- Closes the hand opening to the fuses in a dumper's control pedestal.
- Datum: the centre of the opening, which is 80 x 70 mm in a flat 3 mm steel wall.
- M6 nuts are fixed in the wall 50 mm either side of the centre, and 45 mm above and below.
- Outdoors, with rain from above and knocks from tools. The fuse block behind is itself sealed.
- Opened only when a fuse blows, with a spanner, so that passers-by can't reach in.
- 150 a year.

Because the fuse block has its own seal, this only has to keep out hands, splashes and knocks. A flat plate does that, with no gasket and no folds.

It measures 120 x 110 mm, which laps the opening by 20 mm all round. The screws then sit midway in the lap, with 6.7 mm of metal between each hole and the plate's edge. The 8 mm corner radius leaves nothing sharp for a sleeve or a hand.

At 2 mm, S235 is stiff enough across an 80 mm opening. The plate is laser-cut with four 6.6 mm holes and painted like the pedestal. It is symmetrical, so it can't be fitted the wrong way round.

CAD program (FreeCAD, mm):

```python
"""Fuse cover."""

import FreeCAD as App
import Part
from FreeCAD import Vector

SIDES = (-1, 1)
Z = Vector(0, 0, 1)
CLEAR = {3: 3.4, 5: 5.5, 6: 6.6, 8: 9, 10: 11, 12: 13.5, 16: 17.5}  # clearance holes


def grid(length, width, u=0, v=0):
    return [(u + i * length / 2, v + j * width / 2) for i in SIDES for j in SIDES]


def holes(shape, diameter, points, depth):
    return shape.cut([Part.makeCylinder(diameter / 2, depth + 2, Vector(u, v, -1), Z) for u, v in points])


FUSE_COVER = (-185, 0)
FUSE_SCREWS = grid(100, 90, *FUSE_COVER)

p = Part.makeBox(120, 110, 2, Vector(-60, -55, 0))
p = p.makeFillet(8, [e for e in p.Edges if e.BoundBox.ZLength > 1])
p = holes(p, CLEAR[6], [(u - FUSE_COVER[0], v) for u, v in FUSE_SCREWS], 2)

result = p
Part.show(result)
```
